In a stepper, a wire rope ends in a steel eye, 6 mm thick with a 14.4 mm hole, that must swivel up to 41 degrees on a crank at every step. Design what it swivels on. An M8 bolt, tightened to 20 N m, passes through the 4 mm crank plate, this part and a washer of 20 mm, and the eye must stay free when the bolt is tight. The rope pulls across the bolt with up to 3.4 kN. Nobody will oil the joint during its life. Each stepper has two.

The bolt has to clamp something solid while the eye stays loose, so this is a flanged bush, clamped between crank and washer. Behind the flange it is 7 mm long, which gives the 6 mm eye 1 mm of side play. Its 14 mm outside leaves 0.4 mm in the eye's hole, and the pressure there is 3,400 / (14 x 6) = 40 MPa.

Sintered steel, filled with oil, stands that at this slow swing and needs no later oiling. The shape presses straight from powder: an 8.4 mm bore and one step.

Tightening gives about 12.5 kN of clamp, or 127 MPa on the bush's 98 mm² section. The rope pulls 5.5 mm away from the crank's face and tries to tilt the bush with 19 N m. An 18 mm flange resists with 12.5 kN x 9 mm = 112 N m, so it stays flat on the plate.

The model, in CadQuery:

```python
"""Rope bush. Oil-filled. The bolt, tightened to 20 N m, clamps its flange on the crank's bare face, and the rope's eye swivels on it."""

import cadquery as cq

M8_HOLE = 8.4
ROPE_BUSH_D = 14
ROPE_BUSH_L = 9
ROPE_FLANGE = (18, 2)

flange, thick = ROPE_FLANGE

result = (
    cq.Workplane("XY")
    .circle(flange / 2)
    .extrude(thick)
    .union(cq.Workplane("XY").circle(ROPE_BUSH_D / 2).extrude(ROPE_BUSH_L))
    .cut(cq.Workplane("XY").circle(M8_HOLE / 2).extrude(ROPE_BUSH_L))
)
```
